Torque from a servo motor's rotor leaves through this shaft. Stations in mm from the mounting face, backward positive.
- Output: 24 h6 from -55 to -5; key 8 x 7 x 36 starting 5 from the tip; M8 thread in the end.
- Oil seal lip: 30 across, at about -1.3.
- Front bearing: bore 30, from 7.5 to 23.5, locating both ways; circlip 30 x 1.5 in front.
- Rotor: bore 36 JS6, from 30 to 105, on a key 10 x 8 x 70, with a 3 mm ring at each end. It slides on from behind.
- Rear bearing: bore 20, from 110 to 124.
- Sensor coupling: bore 9 with a flat 3.7 from the axis, from 124.5 to 130.
- Loads: 980 N radial at the tip or 490 N axial; 21.6 N m; 3000 rpm.
- 20,000 a year.

Bearings, rotor and coupling slide on from one end or the other, so the diameters step down both ways from a 39 mm collar. The collar stops the front bearing on one side and the rotor's ring on the other. A groove of 28.6 mm takes the circlip.

C45 is enough. Nominal stress is highest at the root of the 24 mm end, where 980 N × 50 mm gives 36 N/mm² before the notch effect, and a 0.8 mm radius eases it. C45 also hardens by induction, which the seal's track needs against wear.

The shaft is turned from bar, its keyways and flat are milled, and its seats are ground between centres. The tip's countersink is therefore a 60° cone, 12.2 mm across at the face and narrowing to 8.4 mm at a depth of 3.3 mm: in a 90° cone, 9.5 mm across, a 60° centre would bear only on the thread's mouth and the seats would not run true. An 8.4 mm bore behind it, to a depth of 6 mm, keeps the centre clear of the thread, which runs on from there for 14 mm. Relief grooves at the ground shoulders let the wheel run out. Bearing journals are 0.01 mm over their bores. The rotor's seat is only 0.02 mm over, because its key carries the torque.

The model, in CadQuery:

```python
"""Shaft."""

from math import radians, tan
import cadquery as cq

LEAD, EDGE = 0.5, 0.3  # lead-in chamfer, broken edge
SLIP = 0.08  # play of a spigot, taken off the male part
PITCH = {2.5: 0.45, 3: 0.5, 4: 0.7, 5: 0.8, 8: 1.25}
CORNER_D = 165
SEAL_D = 30
STACK_AT = 30
STACK_L = 75
CORE_BORE = 36
RING_T = 3
CORE_FIT = 0.02
CORE_KEY = (10, 8, 70, 5)  # DIN 6885 A: width, height, length, depth in the shaft
SHAFT_D, SHAFT_OUT, SHAFT_USABLE, TIP_CHAMFER, ROOT_R = 24, 55, 50, 0.7, 0.8
KEY = (8, 7, 36, 4)
KEY_FROM_TIP = 5
KEY_PRESS = 0.04  # the keyways are P9
TIP_M, TIP_THREAD, TIP_DRILLED = 8, 20, 25
TIP_CENTRE_D, TIP_BORE_D, TIP_BORE_DEPTH = 12.2, 8.4, 6  # 60 degree cone for the grinding centre, and the bore that keeps it clear of the thread
FRONT_BEARING, FRONT_BEARING_AT = (30, 62, 16), 7.5  # 6206, locating
REAR_BEARING, REAR_BEARING_AT = (20, 47, 14), 110  # 6204, floating
BEARING_PRESS = 0.01  # the journals are k5
CLIP_GROOVE_D = 28.6
CLIP_GROOVE_W = 1.6
COLLAR_D, REAR_SHOULDER_D, STUB_D, CENTRE_D = 39, 26, 9, 4
STUB_FLAT = 3.7  # from the axis to the flat that drives a coupling hub
RELIEF_W, RELIEF_DEPTH = 1.5, 0.25  # at ground shoulders
HUB_T = 4
HUB_NECK_L = 1.5
COLLAR_AT = FRONT_BEARING_AT + FRONT_BEARING[2]
STACK_END = STACK_AT + STACK_L
ROW_L = STACK_L / 2
WAVE_AT = REAR_BEARING_AT + REAR_BEARING[2]
STUB_AT = WAVE_AT + LEAD
HUB_L = HUB_T + HUB_NECK_L
SHAFT_END = STUB_AT + HUB_L
KEY_AT = -SHAFT_OUT + KEY_FROM_TIP + KEY[2] / 2
CORE_KEY_AT = STACK_AT + ROW_L
FAR = CORNER_D + 10  # a diameter clear of every piece


def slope(angle):
    return tan(radians(angle))


def turned(corners):
    """A round piece, from half its section through (diameter, z)."""
    points = [(diameter / 2, z) for diameter, z in corners]
    return cq.Workplane("XZ").polyline(points).close().revolve(360, (0, 0, 0), (0, 1, 0))


def blind_hole(size, core, depth, drilled):
    """A blind hole above z = 0: countersink, finished size, drilled run-out and point."""
    sink = size + 2 * EDGE
    return turned([(0, 0), (sink, 0), (size, (sink - size) / 2), (size, depth), (core, depth), (core, drilled), (0, drilled + core / 2 * slope(20))])


def blind_thread(size, *depths):
    return blind_hole(size, size - PITCH[size], *depths)


SHOULDER_AT = SHAFT_USABLE - SHAFT_OUT
RING_AT = STACK_AT - RING_T
SEAT_END = STACK_END + RING_T
CENTRE_DEPTH = CENTRE_D / 2 / slope(30)
TIP_CONE_DEPTH = (TIP_CENTRE_D - TIP_BORE_D) / 2 / slope(30)
# from the axis to the tip's face: the step drill's point, the bore and the cone
TIP_CENTRE = [(0, -SHAFT_OUT + TIP_BORE_DEPTH + TIP_BORE_D / 2 * slope(30)), (TIP_BORE_D, -SHAFT_OUT + TIP_BORE_DEPTH), (TIP_BORE_D, -SHAFT_OUT + TIP_CONE_DEPTH), (TIP_CENTRE_D, -SHAFT_OUT)]


def shaft_front():
    """From the tip to the collar."""
    seat = FRONT_BEARING[0] + BEARING_PRESS
    return [(SHAFT_D - 2 * TIP_CHAMFER, -SHAFT_OUT), (SHAFT_D, -SHAFT_OUT + TIP_CHAMFER), (SHAFT_D, SHOULDER_AT), (SEAL_D - 3 * LEAD, SHOULDER_AT), (seat, SHOULDER_AT + 1.5),
            (seat, COLLAR_AT), (COLLAR_D - 4 * LEAD, COLLAR_AT), (COLLAR_D, COLLAR_AT + 2 * LEAD)]


def shaft_rear():
    """From the rear end to the collar."""
    stub, seat, core = STUB_D - SLIP, REAR_BEARING[0] + BEARING_PRESS, CORE_BORE + CORE_FIT
    return [(stub - 2 * LEAD, SHAFT_END), (stub, SHAFT_END - LEAD), (stub, STUB_AT), (REAR_BEARING[0] - 2 * LEAD, STUB_AT), (seat, STUB_AT - LEAD), (seat, REAR_BEARING_AT),
            (REAR_SHOULDER_D, REAR_BEARING_AT), (REAR_SHOULDER_D, SEAT_END), (CORE_BORE - LEAD, SEAT_END), (core, SEAT_END - 2 * LEAD), (core, RING_AT), (COLLAR_D, RING_AT)]


SHAFT_GROOVES = {"circlip": (CLIP_GROOVE_D, FRONT_BEARING_AT - CLIP_GROOVE_W, CLIP_GROOVE_W), "front": (FRONT_BEARING[0] - 2 * RELIEF_DEPTH, COLLAR_AT - RELIEF_W, RELIEF_W),
                 "core": (CORE_BORE - 2 * RELIEF_DEPTH, RING_AT, RELIEF_W), "rear": (REAR_BEARING[0] - 2 * RELIEF_DEPTH, REAR_BEARING_AT, RELIEF_W), "stub": (STUB_D - 2 * RELIEF_DEPTH, STUB_AT, RELIEF_W)}
KEYWAYS = [(KEY, KEY_AT, SHAFT_D), (CORE_KEY, CORE_KEY_AT, CORE_BORE)]


def stub_flat():
    """What is milled off a stub, on its +y side."""
    return cq.Workplane("XY", origin=(0, STUB_FLAT - SLIP / 2, STUB_AT)).box(2 * STUB_D, STUB_D, HUB_L, centered=(True, False, False))


def make_shaft():
    shaft = turned([*TIP_CENTRE, *shaft_front(), *shaft_rear()[::-1], (CENTRE_D, SHAFT_END), (0, SHAFT_END - CENTRE_DEPTH)])
    # the root of the shaft end, at its shoulder
    reach = SHAFT_D / 2 + 1
    root = cq.selectors.BoxSelector((-reach, -reach, SHOULDER_AT - 0.1), (reach, reach, SHOULDER_AT + 0.1), boundingbox=True)
    shaft = shaft.edges(root).fillet(ROOT_R)
    for floor, z, wide in SHAFT_GROOVES.values():
        shaft = shaft.cut(cq.Workplane("XY", origin=(0, 0, z)).circle(FAR / 2).circle(floor / 2).extrude(wide))
    for (wide, _, long, deep), z, seat in KEYWAYS:
        shaft = shaft.cut(cq.Workplane("XZ", origin=(0, seat / 2 - deep, z)).slot2D(long, wide - KEY_PRESS, 90).extrude(-2 * deep))
    shaft = shaft.cut(stub_flat())
    return shaft.cut(blind_thread(TIP_M, TIP_THREAD, TIP_DRILLED).translate((0, 0, -SHAFT_OUT)))


result = make_shaft()
```
